The camera gantry's legs must turn inward at 45° before they meet its top rail, and this piece makes the turn. Seen from the front, with x from the vehicle's middle and z above the floor, the leg's axis is at x 330 and ends at z 1,115. The rail's axis is at z 1,240 and starts at x 205. Both are 50 by 50 mm steel box, cut to the half angle, and are welded to your piece all round.

The head and what carries it weigh about 30 kg, centred near z 1,650. In a 3 g jolt fore and aft, each side takes 440 N. Assume that nothing else shares the bending at the lower joint. There are two per vehicle, 40 a year, painted and outdoors.

Between the two given axis ends lie 125 mm across and 125 mm up, so the centre line is 125 × √2 = 176.8 mm. Each joint turns by 45°. Both ends are therefore mitred at 22.5°, and the walls of all three boxes meet edge to edge. The outer side comes to 197.5 mm, the inner to 156 mm.

I keep the neighbours' 50 by 50 mm and choose a 2 mm wall in S235, which is sawn and welded easily. At the lower joint the jolt gives 440 N × 0.535 m = 235 Nm. With a section modulus near 5,100 mm³ at the holes, that is about 46 MPa.

Two 6 mm holes go through the front and rear walls, 25 mm from each end of the centre line. One piece serves both sides.

The part in OpenSCAD (millimetres):

```openscad
/* Gantry shoulder. The origin is where its centre line meets the leg's; z runs along the centre line to the rail, x toward the outer side, y fore and aft. */

$fn = 96;

TUBE = 50;
TUBE_WALL = 2;
KNEE_Z = 1115;
GANTRY_TOP = 1265;
SHOULDER_RUN = GANTRY_TOP - TUBE / 2 - KNEE_Z;
MITRE = 22.5;
SHOULDER_L = SHOULDER_RUN * sqrt(2);
TUBE_HOLE = 6;
SHOULDER_HOLES = [25, SHOULDER_L - 25];
eps = 0.1;

module rectangle_rounded(w, h, r) {
    offset(r = r)
        square([w - 2 * r, h - 2 * r], center = true);
}

// Cold-formed hollow section along z; a mitre moves an end by its tangent times x.
module box_tube(w, h, wall, length, mitres = [0, 0]) {
    low = w * tan(mitres[0]);
    high = w * tan(mitres[1]);
    intersection() {
        translate([0, 0, -w])
            linear_extrude(length + 2 * w)
                difference() {
                    rectangle_rounded(w, h, 2 * wall);
                    rectangle_rounded(w - 2 * wall, h - 2 * wall, wall);
                }
        rotate([90, 0, 0])
            linear_extrude(2 * h, center = true)
                polygon([
                    [-w, -low],
                    [w, low],
                    [w, length + high],
                    [-w, length - high]
                ]);
    }
}

module pierced_tube(length, mitres, places) {
    difference() {
        box_tube(TUBE, TUBE, TUBE_WALL, length, mitres);
        for (z = places)
            translate([0, 0, z])
                rotate([90, 0, 0])
                    cylinder(d = TUBE_HOLE, h = TUBE + 2 * eps, center = true);
    }
}

module gantry_shoulder() {
    pierced_tube(SHOULDER_L, [-MITRE, MITRE], SHOULDER_HOLES);
}

gantry_shoulder();
```
